A mower's deck slides up and down on two posts. This bracket fixes one post's ball bush to the frame. The datum is the post's axis, at the height of the bush flange's seat.

- Bush: body 40 mm across, reaching 51 mm down from the seat. Its flange, 62 mm across and 8 mm thick, has four holes for M5 on a 51 mm circle and lies on top.
- Frame: a level 30 mm square tube. Its side face is 39 mm from the axis, its centre line 23 mm below the seat. It may be drilled.
- Loads at the bush: 400 N along the tube while lifting, 1,100 N when the deck hits a stump, 265 N across it on a steep bank.
- The bracket comes off to free the deck.
- 800 a year.

An angle does the job: a shelf for the flange and a leg against the tube. It is laser-cut from S235 and folded once. The M5 hole next to the leg ends only 1 mm from the bend, and folding would pull it out of shape. It is left out of the laser cutting, then drilled 4.2 mm and tapped after folding.

The shelf sets the thickness. At 5 mm it gives the M5 screws a full diameter of thread, so the bush is screwed in from above without nuts. The 40.3 mm hole lets the body through.

Two M8 bolts hold the leg, 23 mm below the seat. That is within 2 mm of the bush's middle, so a push on the post hardly tips the bracket. They stand 46 mm apart. A stump's 1,100 N acts 39 mm from the tube and twists the bracket with 43 N m, or 930 N on each bolt.

Across the tube, 265 N acts about 21 mm below the shelf, or 5.7 N m. Where the holes leave only 22 mm of the 72 mm width, that is 63 MPa. The stump's 1,100 N acts just as far below and twists the shelf with 24 N m, or 460 N up and down at the two side screws. At the bend, 29 mm away, each half of the width carries that with 90 MPa; S235 yields at 235 MPa. The free corners are rounded to 30 mm.

CAD program (CadQuery, mm):

```python
"""Guide bracket. Origin on the post's axis at the shelf's top; the leg lies toward +y."""

import cadquery as cq

SIDES = (-1, 1)  # left, right
CLEAR = {3: 3.4, 4: 4.5, 5: 5.5, 6: 6.6, 8: 9, 10: 11}  # clearance holes
TUBE = 30
RAIL_Y = 251
RAIL_Z = 331
RAIL_IN = RAIL_Y - TUBE / 2
POST_Y = 197
GUIDE_Z = 354
GUIDE_T = 5
GUIDE_BOLT = 23
GUIDE_R = 36
BUSH_D = 40
BUSH_PCD = 51

leg, drop = RAIL_IN - POST_Y, RAIL_Z - GUIDE_Z

section = [
    (leg, drop - 14),
    (leg, 0),
    (-GUIDE_R, 0),
    (-GUIDE_R, -GUIDE_T),
    (leg - GUIDE_T, -GUIDE_T),
    (leg - GUIDE_T, drop - 14),
]
bracket = cq.Workplane("YZ").polyline(section).close().extrude(GUIDE_R, both=True)

# the bend: inside radius of one thickness
bracket = (
    bracket.edges("|X")
    .edges(cq.selectors.NearestToPointSelector((0, leg, 0)))
    .fillet(2 * GUIDE_T)
)
bracket = (
    bracket.edges("|X")
    .edges(cq.selectors.NearestToPointSelector((0, leg - GUIDE_T, -GUIDE_T)))
    .fillet(GUIDE_T)
)

# the shelf's front corners
bracket = bracket.edges("|Z").edges("<Y").fillet(30)

# bush and its screws
bracket = (
    bracket.faces(">Z")
    .workplane(origin=(0, 0, 0))
    .hole(BUSH_D + 0.3)
    .faces(">Z")
    .workplane(origin=(0, 0, 0))
    .polarArray(BUSH_PCD / 2, 0, 360, 4)
    .hole(5)
)

# bolts to the rail
bracket = (
    bracket.faces(">Y")
    .workplane(origin=(0, leg, drop))
    .pushPoints([(s * GUIDE_BOLT, 0) for s in SIDES])
    .hole(CLEAR[8])
)

result = bracket
```
